- Covers the left flank of a laser cutter's bed, whose outer wall is flat from height 130 to 500. Seen from outside; datum: the bed's middle, heights from the floor.
- Corner covers begin 2125 mm to either side, and are 625 high.
- Five brackets are welded to its inner face, at 0, ±900 and ±1800, heights 500 to 534. Below them the bed has M6 threads at height 268.
- A moving cover passes above, its lower edge at 589. It travels from 1592 left to 1812 right. No finger may fit between.
- Drawer fronts in the same plane reach up to 228, and lie within 1715 of the middle.
- An emergency stop box sits 185 left at height 440, with M4 screws 26 right and 26 up from its centre, and 26 left and 26 down.
- 300 needed yearly.

The moving cover shapes the top edge. I cut it to 585 between ±1855, which leaves a 4 mm gap and ends 43 mm beyond the cover's furthest point. From there it slopes up to 625 at ±2000 and meets the corner covers flush.

The lower edge runs at 235, 7 mm above the drawers. Beyond ±2040, where there are none, it drops to 157. The length is 4248 mm, 1 mm short of each corner cover.

It is one flat piece of 2 mm DC01, laser-cut and without folds, as the bed's wall backs it up to 500. Above that 85 mm stand free, and 125 mm at the ends. A hand that pushes on the edge there with 100 N, spread over 200 mm of length, bends the sheet with 100 × 125 / (200 × 2² / 6) = 94 MPa, and DC01 holds 140. Five 6.6 mm holes at height 268 hold the lower part, under the five brackets, so that it is held every 900 mm. Two 4.5 mm holes let the stop box's screws through.

The model, in FreeCAD:

```python
"""Left skirt, drawn on the bed's right flank: half a turn about the vertical through the bed's middle puts it in place."""

import FreeCAD as App
import Part
from FreeCAD import Vector

RIGHT = Vector(1, 0, 0)
BOTH = (1, -1)
SHEET = 2
BED_HALF_L, BED_HALF_W, BED_TOP = 2275, 1040, 625
CORNER_D = 150
GIRDER_HALF_L = BED_HALF_L - CORNER_D
GIRDER_OUT = BED_HALF_W - SHEET
SKIRT_DIP, SKIRT_LOW, SKIRT_END_LOW = 585, 235, 157
SKIRT_FIX_YS = range(-1800, 1801, 900)
THREADS = {3: (0.5, 3.4, 6.5), 4: (0.7, 4.5, 8), 5: (0.8, 5.5, 9.5), 6: (1, 6.6, 11), 8: (1.25, 9, 14), 10: (1.5, 11, 18), 12: (1.75, 13.5, 20), 20: (2.5, 22, 33)}

SKIRT_SCREWS = [Vector(BED_HALF_W, y, 268) for y in SKIRT_FIX_YS]
SIDE_STOP = Vector(BED_HALF_W, -185, 440)
STOP_BOX_SCREWS = [SIDE_STOP + Vector(4 - SHEET, s * 26, s * 26) for s in BOTH]


def clear(shape, d, grip, spots):
    """Clearance holes, through what the screws clamp: grip thick, and each spot is where a head bears."""
    hole = THREADS[d][1]
    return shape.cut([Part.makeCylinder(hole / 2, grip, spot - RIGHT * grip, RIGHT) for spot in spots])


def make_skirt():
    end = [(GIRDER_HALF_L - 85, SKIRT_LOW), (GIRDER_HALF_L - 85, SKIRT_END_LOW), (GIRDER_HALF_L - 1, SKIRT_END_LOW), (GIRDER_HALF_L - 1, BED_TOP), (GIRDER_HALF_L - 125, BED_TOP), (GIRDER_HALF_L - 270, SKIRT_DIP)]
    points = end + [(-y, z) for y, z in end[::-1]]
    outline = Part.makePolygon([Vector(GIRDER_OUT, y, z) for y, z in points + points[:1]])
    skirt = Part.Face(outline).extrude(RIGHT * SHEET)
    return clear(skirt, 6, SHEET, SKIRT_SCREWS)


result = clear(make_skirt(), 4, 4, STOP_BOX_SCREWS)
Part.show(result)
```
